In a drone's electronics stack, a video transmitter has to sit above a control board with a different hole pattern. This part joins the two.

- Below: four M2 screws, 26.5 mm square, come up through it and take nuts on top.
- Above: the transmitter, 26 mm square and 5 g, sits in rubber grommets on M2 mounts, 20 mm square about the same centre. Its nuts are tightened from above, when nobody can reach underneath.
- The control board, 6.8 mm below, carries battery voltage and needs air.
- A capacitor's leads stand 20 mm behind the centre, and wires pass 20 mm ahead of it.
- Load is 10 g, about 0.5 N. Yearly need is 3,000.

So close above live solder joints the plate must insulate, so I use clear polycarbonate, 1.5 mm thick. Half a newton hardly loads it. A laser would char polycarbonate, so the outline and window are milled from sheet with a 2 mm cutter, which fits the tightest inside corners, 1.2 mm in radius. The plate is then drilled and tapped in a jig.

The difficulty is holding the transmitter's screws while their nuts go on. I tap the four holes of the 20 mm pattern M2. On the bench the screws are run in tight from below and then stand as studs. The 1.5 mm of thread only has to stop them turning, because their heads take the pull of the nuts.

The 26.5 mm pattern has plain 2.4 mm holes. A 15 mm square window in the middle lets air through to the board. The outline reaches 18.2 mm ahead of and behind the centre, clear of wires and capacitor. Four further 2.4 mm holes lie 15 mm from the centre.

CAD program (build123d, mm):

```python
"""Adapter plate. The transmitter's screws are run tight into its threads from below, and then stand as studs."""

import functools
import math
from build123d import *

M2 = 2
BOARD_PITCH, VIDEO_PITCH = 26.5, 20  # standard 26.5 and 20 square board patterns
ADAPTER_T = 1.5
ADAPTER_SIDE = [(18.2, 3.8, 2), (13.3, 9, 1.2), (16.2, 11.5, 2), (16.2, 16.2, 2.6)]
ADAPTER_SPARE, ADAPTER_WINDOW, ADAPTER_HOLE = 15, 15, 2.4


def square(pitch):
    return [(x * pitch / 2, y * pitch / 2) for x, y in ((1, -1), (-1, -1), (-1, 1), (1, 1))]


def polar(radius, angle):
    return radius * math.cos(math.radians(angle)), radius * math.sin(math.radians(angle))


def turned(point, angle):
    c, s = polar(1, angle)
    return (point[0] * c - point[1] * s, point[0] * s + point[1] * c, *point[2:])


def flipped(points, side, end=1):
    return [(side * p[0], end * p[1], *p[2:]) for p in points]


def rounded(corners, radius=0):
    """The face of a polygon whose corners (x, y) or (x, y, radius) are rounded."""
    points, edges, ends = [Vector(c[0], c[1]) for c in corners], [], []
    for k, corner in enumerate(corners):
        r, p = corner[2] if len(corner) > 2 else radius, points[k]
        a, b = (points[k - 1] - p).normalized(), (points[(k + 1) % len(points)] - p).normalized()
        half = math.radians(a.get_angle(b)) / 2
        ends.append((p + a * (r / math.tan(half)), p + b * (r / math.tan(half))))
        if r:
            edges.append(Edge.make_three_point_arc(ends[-1][0], p + (a + b).normalized() * (r / math.sin(half) - r), ends[-1][1]))
    edges += [Edge.make_line(ends[k - 1][1], ends[k][0]) for k in range(len(ends))]
    face = Face(Wire(edges))
    return face if face.normal_at().Z > 0 else -face


@functools.cache
def adapter_shape():
    side = flipped(ADAPTER_SIDE[:-1], 1, -1)[::-1] + ADAPTER_SIDE
    with BuildSketch() as shape:
        add(rounded([turned(c, a) for a in (0, 90, 180, 270) for c in side]))
        with Locations(*square(BOARD_PITCH), *[polar(ADAPTER_SPARE, a) for a in (0, 90, 180, 270)]):
            Circle(ADAPTER_HOLE / 2, mode=Mode.SUBTRACT)
        RectangleRounded(ADAPTER_WINDOW, ADAPTER_WINDOW, 3, mode=Mode.SUBTRACT)
    return shape.sketch


with BuildPart() as plate:
    extrude(adapter_shape(), ADAPTER_T)
    with Locations(*[(x, y, ADAPTER_T) for x, y in square(VIDEO_PITCH)]):
        Hole(M2 / 2, ADAPTER_T)

result = plate.part
```
